At the bottom of each leg of a field robot, a 96 mm round port gives access to the inner end of the wheel's axle. It needs a cover that keeps fluid grease in and mud and water out, and that a mechanic can take off and refit many times.

Take the port's centre on the wall's outer face as datum. The wall is flat and painted. Four M5 threads stand on a 122 mm circle at 45°, in a ring behind the wall, and run through into the grease. The axle turns, and its end lies 11 mm inside the face. The seal is to be a stock O-ring, 3 mm thick and 105 mm in mean diameter. Crop leaves brush past, so stay within 40 mm of the wall. There is no pressure, because the leg is vented. We build 160 a year.

The cover is round and needs a true sealing face, so it is turned from 6061; mud won't rust it.

A spigot, 95.5 mm across and 3 mm deep, centres it in the port with 0.25 mm to spare all round and ends 8 mm short of the axle. The O-ring lies in a face groove 4 mm wide and 2.3 deep, so the flange squeezes it by 0.7 mm, nearly a quarter, and then sits flat on the wall.

The flange is 140 mm across and 10 thick. Its four 5.5 mm holes lie outside the groove, with 3.7 mm between. The O-ring can't seal the threads, which open into the leg, so the screws go in with thread locker. The middle stands up 28 mm, inside the 40 allowed, with a 5 mm chamfer that lets leaves slide off. It is hollowed from behind to a 6 mm top.

CAD program (OpenSCAD, mm):

```openscad
// Axle cover.

$fn = 192;
eps = 0.01;

CLEAR = 5.5;  // M5 clearance hole
COVER_D = 140;
COVER_H = 28;
COVER_PORT = 96;
COVER_PCD = 122;
COVER_FLANGE = 10;
COVER_RING = 105;
RING_GROOVE = [4, 2.3];

module ring_of(pcd, count, start = 0) {
    for (k = [0 : count - 1])
        rotate([0, 0, start + 360 * k / count])
            translate([pcd / 2, 0, 0])
                children();
}

function xy(p) = [p[0], p[1]];
function toward(a, b, distance) = a + distance * (b - a) / norm(b - a);

// The (radius, z) corners of a turned profile; a third number chamfers that corner.
function bevelled(profile) = [
    for (k = [0 : len(profile) - 1])
        let (
            n = len(profile),
            here = xy(profile[k]),
            beside = [xy(profile[(k + n - 1) % n]), xy(profile[(k + 1) % n])]
        )
        for (p = len(profile[k]) > 2
                ? [for (b = beside) toward(here, b, profile[k][2])]
                : [here])
            p
];

COVER_POCKET = 44;
COVER_DEPTH = 22;
COVER = [
    [0, COVER_DEPTH],
    [COVER_POCKET, COVER_DEPTH],
    [COVER_POCKET, -3],
    [COVER_PORT / 2 - 0.25, -3, 1],
    [COVER_PORT / 2 - 0.25, 0],
    [COVER_D / 2, 0, 0.5],
    [COVER_D / 2, COVER_FLANGE, 1],
    [52, COVER_FLANGE],
    [52, COVER_H, 5],
    [0, COVER_H]
];

module groove(d0, d1, z0, z1) {
    rotate_extrude()
        translate([d0 / 2, z0])
            square([(d1 - d0) / 2, z1 - z0]);
}

module ring_groove(mean) {
    groove(mean - RING_GROOVE[0], mean + RING_GROOVE[0], -eps, RING_GROOVE[1]);
}

module cover() {
    difference() {
        rotate_extrude()
            polygon(bevelled(COVER));
        ring_groove(COVER_RING);
        ring_of(COVER_PCD, 4, 45)
            translate([0, 0, -eps])
                cylinder(d = CLEAR, h = COVER_FLANGE + 2 * eps);
    }
}

cover();
```
